Design the landing leg for a 2.6 kg multirotor. Four stand evenly round the body, so we need 400 a year.

The leg hangs from the underside of a 2 mm circuit-board plate, 150 mm above the floor. Take the datum on that underside, with x pointing outward from the craft. The plate has four 3.2 mm holes at x = -8 and +5, y = ±10.5. A post on the plate's upper side shares these holes and takes over the leg's moment.

For a steady stance the foot should touch the floor between x = 85 and 115. A payload hangs inboard of the legs, so the leg must keep the middle free.

Worst load: a level landing at 1.5 m/s, about 146 N upward on one foot. The leg should give a little instead of passing on a sharp blow. Grass, dust, dry weather.

A leg that must flex in landing and is made 400 times a year suits sintered PA12: it is tough and needs no mould. It is printed lying on its side, so the layers run along the bow and bending does not pull them apart.

The bow is 10 mm wide. It leaves the flange outward and comes down to a toe between x = 91 and 107, which keeps the payload's space free. At the top it splits round a small window into two struts. In a landing the upper strut is pressed and the lower one pulled; the heel under the flange's inner end passes that pull to the flange and its inner screws.

The flange is 28 × 30 × 5 mm, with 3.4 mm holes for M3 screws and a 2 mm blend into the bow. Long edges are rounded by 0.7 mm.

I estimate 30 MPa at 146 N, against 48 for the material; a drop test must confirm it. Sideways the narrow bow is weak, yielding at an estimated 42 N. I accept that for a light leg that is quickly replaced.

CAD program (build123d, mm):

```python
"""Leg. The origin lies on the floor, 150 mm below the datum on the plate's underside; z points up."""

from functools import cache
from build123d import *

SIDES = (1, -1)
LEG_H = 150
M3_CLEAR = 3.4
LEG_W, LEG_EDGE = 10, 0.7
LEG_FLANGE, LEG_FLANGE_T, LEG_BLEND = (28, 30), 5, 2
LEG_HOLES = [(x, s * 10.5) for x in (-8, 5) for s in SIDES]
LEG_TOE = [(91, 0), (107, 0), (106, 3.5), (100.5, 7)]
LEG_OUTER = [LEG_TOE[-1], (88, 70), (59, 121)]
LEG_SHOULDER, LEG_HEEL = (17, LEG_H - 1), (-11, LEG_H - 1)  # the heel takes the pull of the lower strut in a landing
LEG_CROTCH = [(-2.5, 133)]
LEG_INNER = [(43, 116), (76, 68), LEG_TOE[0]]
LEG_WINDOW, LEG_WINDOW_R = [(6, 142), (6, 138), (21, 132), (24, 136), (13, 142)], 1.8


@cache
def leg_side():
    with BuildSketch(mode=Mode.PRIVATE) as side:
        with BuildLine():
            Polyline(*LEG_TOE)
            ThreePointArc(*LEG_OUTER)
            Polyline(LEG_OUTER[-1], LEG_SHOULDER, LEG_HEEL, *LEG_CROTCH, LEG_INNER[0])
            ThreePointArc(*LEG_INNER)
        make_face()
        for corner, radius in ((LEG_TOE[1], 0.8), (LEG_TOE[2], 2), (LEG_TOE[3], 4), (LEG_OUTER[-1], 20), (LEG_CROTCH[0], 3), (LEG_INNER[0], 30)):
            fillet(side.vertices().sort_by_distance((*corner, 0))[0], radius)
    return side.sketch


def leg_flange(size):
    with BuildSketch(mode=Mode.PRIVATE) as flange:
        RectangleRounded(*size, 3)
        with Locations(*LEG_HOLES):
            Circle(M3_CLEAR / 2, mode=Mode.SUBTRACT)
    return flange.sketch


@cache
def make_leg():
    with BuildPart() as leg:
        extrude(Plane.XZ * leg_side(), amount=LEG_W / 2, both=True)
        fillet(leg.edges().group_by(Axis.Y)[0] + leg.edges().group_by(Axis.Y)[-1], LEG_EDGE)
        with BuildSketch(Plane.XZ) as window:
            Polygon(*LEG_WINDOW, align=None)
            fillet(window.vertices(), LEG_WINDOW_R)
        extrude(amount=LEG_W, both=True, mode=Mode.SUBTRACT)
        extrude(Plane.XY.offset(LEG_H) * leg_flange(LEG_FLANGE), amount=-LEG_FLANGE_T)
        with BuildSketch(Plane.YZ.offset(LEG_HOLES[0][0])):  # the flange blends into the bow
            with Locations((0, LEG_H - LEG_FLANGE_T)):
                Rectangle(LEG_W + 2 * LEG_BLEND, LEG_BLEND, align=(Align.CENTER, Align.MAX))
                with Locations(*[(s * (LEG_W / 2 + LEG_BLEND), -LEG_BLEND) for s in SIDES]):
                    Circle(LEG_BLEND, mode=Mode.SUBTRACT)
        extrude(amount=LEG_FLANGE[0] / 2 - LEG_HOLES[0][0])
    return leg.part


result = make_leg()
```
